- An upright worm shaft hangs in a ball bearing that takes its thrust both ways. This part holds the bearing's outer ring in its block from below.
- The datum is the block's lower face, which is 80 mm wide with a round front.
- The bearing is 62 mm outside and 23.8 mm wide, and sits in a blind bore. Its lower face lies 2 mm inside the datum. The ring must be clamped whatever its width tolerance.
- The shaft is 38 mm thick and turns at up to 2000 rpm. Neither it nor the bearing's inner ring may be touched.
- Peak thrust: 2250 N m / 0.42 m wheel radius = 5.4 kN, downward in one direction of drive.
- Room: a sheet guard stands 51 mm from the axis, and the worm's thread begins 100 mm below the datum.
- Dry drive room with oil mist; 30 a year.

The ring has to press on the bearing and not on the block. Its spigot therefore reaches 2 mm into the bore, while the flange stays 0.8 mm off the block's face. A bearing that is slightly narrow is still clamped.

The spigot is 61.9 mm across, which slides into the 62 mm bore. The hole of 54 mm leaves 8 mm round the shaft, and keeps the pressure on the outer ring.

Three M4 screws on a 71 mm circle hold the part. Each takes 5.4 kN / 3 = 1.8 kN of the thrust, or about 205 MPa over 8.8 mm². The flange is 80 mm across like the block, and 5.2 mm thick.

Mild steel is enough, as nothing slides on it. It is turned from hollow bar, drilled and blackened.

The model, in CadQuery:

```python
"""Worm retainer."""

import cadquery as cq

CAP_GAP = 0.8
WORM_RING_OUTSIDE = 62
WORM_BEARING_Z = 2
WORM_BLOCK_D, WORM_BLOCK_BORE, RETAINER_T = 80, 54, 6
SCREW_HOLE = 4.5  # clearance for M4
SCREW_CIRCLE = 71
EDGE = 0.5

# The flange, with both rims chamfered, and the spigot that enters the bearing's seat
retainer = (
    cq.Workplane("XY", origin=(0, 0, -RETAINER_T))
    .circle(WORM_BLOCK_D / 2)
    .extrude(RETAINER_T - CAP_GAP)
    .edges("%CIRCLE")
    .chamfer(EDGE)
    .faces(">Z")
    .workplane()
    .circle((WORM_RING_OUTSIDE - 0.1) / 2)
    .extrude(CAP_GAP + WORM_BEARING_Z)
)

# The bore, with chamfers at its two mouths and round the spigot's end
retainer = (
    retainer.faces(">Z")
    .workplane()
    .hole(WORM_BLOCK_BORE)
    .faces(">Z")
    .edges()
    .chamfer(EDGE)
    .faces("<Z")
    .edges(cq.selectors.RadiusNthSelector(0))
    .chamfer(EDGE)
)

screw_holes = (
    cq.Workplane("XY", origin=(0, 0, -RETAINER_T))
    .polarArray(SCREW_CIRCLE / 2, 60, 360, 3)
    .circle(SCREW_HOLE / 2)
    .extrude(RETAINER_T)
)

result = retainer.cut(screw_holes)
```
